- One of four rods that hang from a lifting deck and keep it level over 150 mm of travel.
- Datum: the deck's underside. The deck is 6 mm thick, with a recess 1.5 mm deep and 20.05 mm across for the rod's end, and a countersunk hole for an M6 x 16 screw from above.
- A socket with a 20 mm bore holds the rod's first 22 mm.
- It slides in PTFE-lined liners with a 20 mm bore. Their housing reaches from 99 to 136 mm below the datum with the deck down, and from 249 to 286 mm with it up.
- A floor plate lies 330 mm below the datum when the deck is down.
- Bending: up to 120 N m at the housing.
- Indoors, with a film of oil. 80 a year.

The raised deck sets the length. The housing then ends 286 mm below the deck, and the rod must fill it. At 293 mm, with 1.5 mm let into the deck, it reaches 291.5 mm down and stands out by 5.5 mm. Lowered, it stays 38.5 mm above the floor plate.

Stock shafting of 20 mm fits the liners as bought, and its hard, ground surface spares their PTFE. Bending of 120 N m gives 120,000 / (π × 20³ / 32) = 153 MPa, which is modest for this steel.

So the rod is only sawn, faced and tapped. The M6 thread in the upper end is 15 mm deep, and the screw uses 11.5 of it. The lower end has a 1 mm chamfer, because all four rods must find their liners at once when the deck is lowered in.

The model, in OpenSCAD:

```openscad
// Guide rod. It stands on z = 0 with its lower end; the deck's underside, the brief's datum, is at z = 291.5.

$fn = 96;

PITCH = [[2, 0.4], [3, 0.5], [4, 0.7], [5, 0.8], [6, 1], [8, 1.25], [10, 1.5]];  // ISO metric coarse
LEAD = 0.5;  // lead-in chamfer
GUIDE_D = 20;
GUIDE_L = 293;
GUIDE_THREAD_L = 15;
eps = 0.01;

// Blind, drilled three pitches deeper than the thread.
module tapped_hole(d, depth) {
    pitch = lookup(d, PITCH);
    drilled = depth + 3 * pitch;
    translate([0, 0, -depth])
        cylinder(d = d, h = depth + eps);
    translate([0, 0, -drilled])
        cylinder(d = d - pitch, h = drilled + eps);
}

module rod() {
    r = GUIDE_D / 2;
    difference() {
        rotate_extrude()
            polygon([
                [0, 0],
                [r - 2 * LEAD, 0],
                [r, 2 * LEAD],
                [r, GUIDE_L - LEAD],
                [r - LEAD, GUIDE_L],
                [0, GUIDE_L]
            ]);
        translate([0, 0, GUIDE_L])
            tapped_hole(6, GUIDE_THREAD_L);
    }
}

rod();
```
